A bunk bed's deck has 16 pine slats resting on ledges 883 apart. One slat alone is too weak for the deck's full load. This beam joins their middles so that they share it.

Measured from the middle of the bed:
- Slats: evenly spaced, the end ones centred at ±915.5. They are 18 thick and held by 4 x 30 screws.
- Brackets carry the ends. Their seats lie 21 below the slats, and their cheeks are 65.8 apart.
- The brackets' walls are at ±962.5 on the lower deck and ±959.5 on the upper. Screw heads stand 4.7 out from them.
- Each cheek has a slot for a side screw 20 long, whose centre may lie 19.5 to 24.5 from the wall, 10.5 above the seat.
- Load: 1,200 N anywhere on the deck.
- One piece for both decks, 4,000 a year.

It is tempting to see a bridge here, but 21 mm of height rules that out. Carrying 1,200 N alone at mid-length, the beam would see 572 N·m on about 4,590 mm³, or 125 MPa. Its task is to press neighbouring slats down together, and for that a flat pine board, 65 x 21, is enough. How many slats share a load is to be tested.

The upper deck sets the length. Between its screw heads there is 1,909.6, so I cut 1,905 and keep 2.3 clear at each end. The side screws must suit both decks: the slots allow 938 to 943 from the middle below and 935 to 940 above, so the pilots go at 939. They are 18 deep, at mid-height, on both sides.

Sixteen pilots in the top, 2.6 mm and 15 deep, match the slats. They take the 12 mm of each screw that comes through and keep the pine from splitting.

The board is planed with 2 mm edges, cut, drilled in a jig and lacquered.

CAD program (CadQuery, mm):

```python
"""Centre beam."""

import cadquery as cq

SPAN_X = 1900
BOARD = 21
EASE = 2
PLAY = 0.5                              # where sawn pieces lie side by side
SLATS = 16
SLAT_W = 67
BEAM_L, BEAM_W = 1905, 65               # its ends clear the brackets' screw heads
BEAM_SCREW_X = 939
PILOT_4 = 2.6
PILOT_DEPTH = 15
BOARD_PILOT_DEPTH = 18
BOTH = (-1, 1)
SLAT_X = [(SPAN_X - SLAT_W - 4 * PLAY) * (i / (SLATS - 1) - 0.5) for i in range(SLATS)]


def planed(x, y, z):
    """A pine board with its four long edges eased."""
    return cq.Workplane("XY").box(x, y, z).edges("|X").fillet(EASE)


beam = (
    planed(BEAM_L, BEAM_W, BOARD)
    .faces(">Z").workplane(origin=(0, 0, 0))
    .pushPoints([(x, 0) for x in SLAT_X])
    .hole(PILOT_4, PILOT_DEPTH)
)
for side in ("<Y", ">Y"):
    beam = (
        beam.faces(side).workplane(origin=(0, 0, 0))
        .pushPoints([(e * BEAM_SCREW_X, 0) for e in BOTH])
        .hole(PILOT_4, BOARD_PILOT_DEPTH)
    )

result = beam
```
